On a robot's elbow, a Ø139.97 shaft passes through a fork's cheek and carries a bell crank outside it. Design the sleeve that fills the cheek's bore round the shaft and keeps the bearings on both sides at their distance.

All positions run outward from the elbow's middle. A clamped seal ring ends at 222. The cheek is bored Ø160 from 230 to 300, with a Ø196 recess from 300 to 304. The bell crank's face is at 310; its shaft seal, for Ø160, lies from 310 to 322, and its bearing's inner ring begins at 324. The bell crank swings; the sleeve stands still.

The sleeve passes about 110 kN from shaft to cheek. It must also stop the clamped stack from sliding inward through the cheek. It is pushed in from outside. Grease inside, dust outside; 12 a year.

One ring does three jobs here: spacer, bush and seal track. It runs from 222 to 324, so it is 102 long and is clamped endwise between the seal ring and the bearing's inner ring.

Its outside is 159.97, which slides into the cheek's 160 bore, and the same diameter goes on outward as the track for the bell crank's seal. The bore is 140.1 for an easy fit on the shaft. Over the 70 mm cheek, 110 kN presses with 110,000 / (160 × 70) = 10 MPa, so C45 is strong enough. Left soft, though, it would not last as the seal's track: with dust about, the lip wears a groove in it, so that stretch is hardened.

A collar, Ø192 × 8, seats in the cheek's recess at 300 and stops the stack from moving inward. It ends at 308, 2 mm short of the swinging bell crank.

The bell crank is pushed on with its seal already in it, and the lip meets the sleeve's outer end first. A 1 mm chamfer would leave Ø158 there, where a seal of this size wants about Ø153 to start on, so the lip could fold under. This end therefore has a 30° taper down to Ø153, 6 mm long, and the edge between taper and track is eased. The full diameter reaches out to 317; the lip, which looks toward the fork, runs further in, at about 313. The end face is still 5 mm wide, for the bearing's inner ring to bear on.

It is turned and bored from tube, parted off, then turned from the other end up to the collar. Last, the seal's track is induction-hardened to 55 HRC and plunge-ground to Ra 0.2 to 0.8, so that no turning spiral carries grease or dust past the lip.

CAD program (OpenSCAD, mm):

```openscad
// Bell sleeve.

$fn = 240;

LEAD_IN = 1;  // chamfer at the mouth of each seat and the end of each shaft
SLIP = 0.03;  // comes off a pin or spigot that slides into its hole

BELL_Y = 352.5;

// taper roller bearing 32028
ELBOW_BEARING_BORE = 140;
ELBOW_BEARING_WIDTH = 45;

ELBOW_SEAL_D = 160;
ELBOW_SEAT = 59;
ELBOW_COLLAR = [192, 8];  // diameter, width

ELBOW_EYE_HALF = 220;
ELBOW_STACK = ELBOW_EYE_HALF + 2;
ARM_HALF = 300;
BELL_FACE = 42.5;

BELL_IN = BELL_Y - BELL_FACE + ELBOW_SEAT - ELBOW_BEARING_WIDTH;
SEAL_START = [153, 6];  // the taper on which the bell crank's seal starts: its small diameter and its length

SLEEVE_BORE = ELBOW_BEARING_BORE + 0.1;
SLEEVE_D = ELBOW_SEAL_D - SLIP;

// Half a section, anticlockwise through corners [diameter, z]
BELL_SLEEVE = [
    [SLEEVE_BORE, ELBOW_STACK],
    [SLEEVE_D, ELBOW_STACK],
    [SLEEVE_D, ARM_HALF],
    [ELBOW_COLLAR[0], ARM_HALF],
    [ELBOW_COLLAR[0], ARM_HALF + ELBOW_COLLAR[1]],
    [SLEEVE_D, ARM_HALF + ELBOW_COLLAR[1]],
    [SLEEVE_D, BELL_IN - SEAL_START[1]],
    [SEAL_START[0], BELL_IN],
    [SLEEVE_BORE, BELL_IN]
];

// The points [radius, z] of a turned section with each outside corner broken,
// but for those on the diameter `spare`.
function chamfered(corners, spare = 0) =
    let (n = len(corners), points = [for (c = corners) [c[0] / 2, c[1]]])
    [for (i = [0 : n - 1])
        let (
            p = points[i],
            a = points[(i + n - 1) % n] - p,
            b = points[(i + 1) % n] - p,
            broken = corners[i][0] != spare && cross(b, a) > 0
                && min(norm(a), norm(b)) > 2.5 * LEAD_IN
        )
        each (broken ? [p + LEAD_IN * a / norm(a), p + LEAD_IN * b / norm(b)] : [p])
    ];

rotate_extrude()
    polygon(chamfered(BELL_SLEEVE, SEAL_START[0]));
```
